- A lever that presses two wire rolls toward the wire and opens by hand, about 45 degrees, for threading.
- Datum: wire at x 0, y 0; z 0 midway between the rolls; y to the rear.
- Pivot: 6 mm pin along y at x -29, z -73.5, in a lug from y -7.85 to 25.85 with a 6 mm end radius.
- Rocker: on an 8 mm bolt at x -36.5, z 0, same width as the lug, reaching x -42.5. Its roll carriers are 42.2 mm across, at x -20.2, z ±40. The bolt's 13 mm hexagon head, in front, must not turn.
- Latch: an 8 mm rod at y 12, z 87 swings in from the front about a vertical pin at x -15. A sprung 25 mm sleeve on it presses toward the wire, seating at x -43.5. Latching must keep the spring's setting.
- Spring: 140 N normally, 420 N at most.
- Motor behind y 34.
- 200 a year.

The lever ratio is 160.5 to 73.5, so 420 N at the latch puts about 900 N on the rocker. The arm is milled from 6061-T6 as a channel, 40 mm wide, with a 5 mm web and 3 mm cheeks that straddle lug and rocker. At the rocker bolt the moment is 420 N x 87 mm. The channel, less its bolt holes, carries it at about 40 MPa.

The pocket runs to z ±64 with 6 mm corners, which clears the carriers and suits an ordinary cutter.

On top stands a finger 10.5 mm thick, with an 8.6 mm slot open to the front for the rod. Its front is a cam of 25 mm radius. The sleeve rides over it and drops back slightly onto its seat, so the latch holds without touching the spring's setting.

A hexagon recess, 0.8 mm deep, keeps the bolt's head from turning. At the foot the heel meets the lug at 45 degrees and stops the arm.

CAD program (CadQuery, mm):

```python
"""Pressure arm."""

from math import acos, atan2, cos, hypot, pi, sin
import cadquery as cq

DOWEL_PLAY = 0.03
CORNER = 6  # inside corners of deep pockets
HALF = 100
PIVOT_X, PIVOT_Z, PIVOT_D = -29, -73.5, 6
ROD_Y = 12
ROD_Z = 87
ROD_SLOT = 8.6
ARM_LEFT, ARM_RIGHT, ARM_FRONT, ARM_BACK, CHEEK = -48, -22, -11, 29, 3
ARM_TOP, ARM_KNEE, ARM_SHOULDER, FINGER_LEFT, FINGER_RIGHT = 70.5, -63, 72, -43.5, -33
WEB_X, HEEL_X, POCKET_Z = -43, -38, 64
RAMP_X, RAMP_Y, RAMP_R = -26, 5, 25  # the finger's whole front is a cam that lifts the sleeve 0.9 mm and lets it down on its seat
ARM_END_R = ARM_RIGHT - PIVOT_X
ROCKER_X = -36.5
ROCKER_BORE = 8
HEAD_SINK = 0.8
HEAD_ROOM = (13.2, 1.3)
ROD_D = 8

KNEE = (ARM_LEFT - PIVOT_X, ARM_KNEE - PIVOT_Z)
HEEL_NORMAL = atan2(KNEE[1], KNEE[0]) + acos(ARM_END_R / hypot(*KNEE))  # the slope from the knee touches the round end

touch = (PIVOT_X + ARM_END_R * cos(HEEL_NORMAL), PIVOT_Z + ARM_END_R * sin(HEEL_NORMAL))
inner = (ARM_FRONT + CHEEK, ARM_BACK - CHEEK)
finger_foot = ARM_SHOULDER + ARM_RIGHT - FINGER_RIGHT

arm = (
    cq.Workplane("XZ", origin=(0, ARM_BACK, 0))
    .moveTo(ARM_RIGHT, PIVOT_Z)
    .lineTo(ARM_RIGHT, ARM_SHOULDER)
    .lineTo(FINGER_RIGHT, finger_foot)
    .lineTo(FINGER_RIGHT, HALF)
    .lineTo(FINGER_LEFT, HALF)
    .lineTo(FINGER_LEFT, ARM_TOP)
    .lineTo(ARM_LEFT, ARM_TOP)
    .lineTo(ARM_LEFT, ARM_KNEE)
    .lineTo(*touch)
    .threePointArc((PIVOT_X, PIVOT_Z - ARM_END_R), (ARM_RIGHT, PIVOT_Z))
    .close()
    .extrude(ARM_BACK - ARM_FRONT)
    .edges(cq.selectors.NearestToPointSelector((FINGER_RIGHT, (ARM_FRONT + ARM_BACK) / 2, finger_foot)))
    .fillet(CORNER)
)

pocket = (
    cq.Workplane("XY", origin=(WEB_X, inner[0], -POCKET_Z))
    .box(ARM_RIGHT - WEB_X, inner[1] - inner[0], 2 * POCKET_Z, centered=False)
    .edges("|X")
    .fillet(CORNER)
)
heel = (
    cq.Workplane("XY", origin=(HEEL_X, inner[0], -HALF))
    .box(ARM_RIGHT - HEEL_X, inner[1] - inner[0], HALF, centered=False)
)
ramp = (
    cq.Workplane("XY", origin=(0, 0, ARM_TOP))
    .moveTo(FINGER_LEFT, RAMP_Y)
    .lineTo(FINGER_LEFT, ARM_FRONT)
    .lineTo(RAMP_X, ARM_FRONT)
    .radiusArc((FINGER_LEFT, RAMP_Y), RAMP_R)
    .close()
    .extrude(HALF - ARM_TOP)
)
rod_slot = (
    cq.Workplane("YZ", origin=(ARM_LEFT, ARM_FRONT, ROD_Z))
    .slot2D(2 * (ROD_Y + ROD_D / 2 - ARM_FRONT), ROD_SLOT)
    .extrude(ARM_RIGHT - ARM_LEFT)
)
pivot_hole = (
    cq.Workplane("XZ", origin=(PIVOT_X, ARM_BACK, PIVOT_Z))
    .circle((PIVOT_D + DOWEL_PLAY) / 2)
    .extrude(ARM_BACK - ARM_FRONT)
)
rocker_hole = (
    cq.Workplane("XZ", origin=(ROCKER_X, ARM_BACK, 0))
    .circle(ROCKER_BORE / 2)
    .extrude(ARM_BACK - ARM_FRONT)
)
head_room = (
    cq.Workplane("XZ", origin=(ROCKER_X, ARM_FRONT, 0))
    .polygon(6, HEAD_ROOM[0] / cos(pi / 6))
    .extrude(-HEAD_SINK)
    .edges("|Y")
    .fillet(HEAD_ROOM[1])
)

result = (
    arm.cut(pocket)
    .cut(heel)
    .cut(ramp)
    .cut(rod_slot)
    .cut(pivot_hole)
    .cut(rocker_hole)
    .cut(head_room)
)
```
